The spindle turns with a soft actuator's cap and runs in two ball bearings. From the seat of its head, the stack on it is 3 mm of plastic cap with a 6.4 mm bore, a 2 mm spacer, a 5 mm bearing, a 2 mm spacer and a second 5 mm bearing, both of 6 mm bore. An M3 x 0.5 screw with a 6 mm stud comes from the far end and must clamp the last inner ring. The cap's pocket for the head is 10.4 mm across with flats 8.4 mm apart, and 3 mm deep below the tube's end. The actuator pulls the head with up to 44 N and turns it by most of a turn, slowly. Yearly need: twelve.

The stack is 17 mm long. I stop the journal at 16 mm, so that the screw's head meets the bearing ring and not the spindle's end; otherwise nothing would be clamped.

The journal is 5.99 mm, which slides into both bearings with little play. The head is 10 mm across with two flats 8 mm apart, which key it in the cap, and at 1.6 mm thick it stays below the tube's end.

The M3 thread is 7 mm deep in a hole drilled to 8.5 mm. The stud enters 5 mm, so it can't bottom. Aluminium 6061 is ample: 44 N on the 21 mm² round the thread is about 2 MPa, and even 250 N of clamping force adds only 12 MPa. Journal, shoulder and thread are turned in one chucking, which keeps them true to each other, and the flats are milled last.

The part in CadQuery (millimetres):

```python
"""Spindle. Its flatted head, above z = 0, is keyed and bonded into the cap; the journal is tapped for the M3 clamping screw."""

import math
import cadquery as cq

LEAD_IN = 0.4
WINDOW_H = 8
BEARING_BORE = 6
BEARING_W = 5
SPACER_L = 2
FRONT_BEARING_Z = WINDOW_H + BEARING_W + SPACER_L
CAP_Z = FRONT_BEARING_Z + BEARING_W + SPACER_L
CAP_HUB = 3
JOURNAL_D = BEARING_BORE - 0.01
CLAMP_GAP = 1  # the journal ends short, so that the clamping screw's head bears on the inner ring
JOURNAL_L = CAP_Z + CAP_HUB - WINDOW_H - CLAMP_GAP
SPINDLE_HEAD_D, SPINDLE_HEAD_W, SPINDLE_HEAD_L = 10, 8, 1.6
STUD_D = 3
SPINDLE_THREAD_L, SPINDLE_DRILL_D, SPINDLE_DRILL_L = 7, 2.5, 8.5


def drill_point(d):
    return d / 2 / math.tan(math.radians(59))


def flatted(d, width, length):
    """A round bar with two flats, `width` apart along y."""
    flats = cq.Workplane("XY").rect(2 * d, width).extrude(length)
    return cq.Workplane("XY").circle(d / 2).extrude(length).intersect(flats)


def tapped_hole(d, depth, drill_d, drill_depth):
    """The hole's volume, from its mouth at z = 0 upwards."""
    return (
        cq.Workplane("XZ")
        .polyline([
            (0, 0),
            (d / 2, 0),
            (d / 2, depth),
            (drill_d / 2, depth),
            (drill_d / 2, drill_depth),
            (0, drill_depth + drill_point(drill_d)),
        ])
        .close()
        .revolve(360, (0, 0), (0, 1))
    )


journal = (
    cq.Workplane("XY")
    .circle(JOURNAL_D / 2)
    .extrude(-JOURNAL_L)
    .faces("<Z")
    .edges()
    .chamfer(LEAD_IN)
)

spindle = (
    flatted(SPINDLE_HEAD_D, SPINDLE_HEAD_W, SPINDLE_HEAD_L)
    .union(journal)
    .cut(
        tapped_hole(STUD_D, SPINDLE_THREAD_L, SPINDLE_DRILL_D, SPINDLE_DRILL_L)
        .translate((0, 0, -JOURNAL_L))
    )
)

result = spindle
```
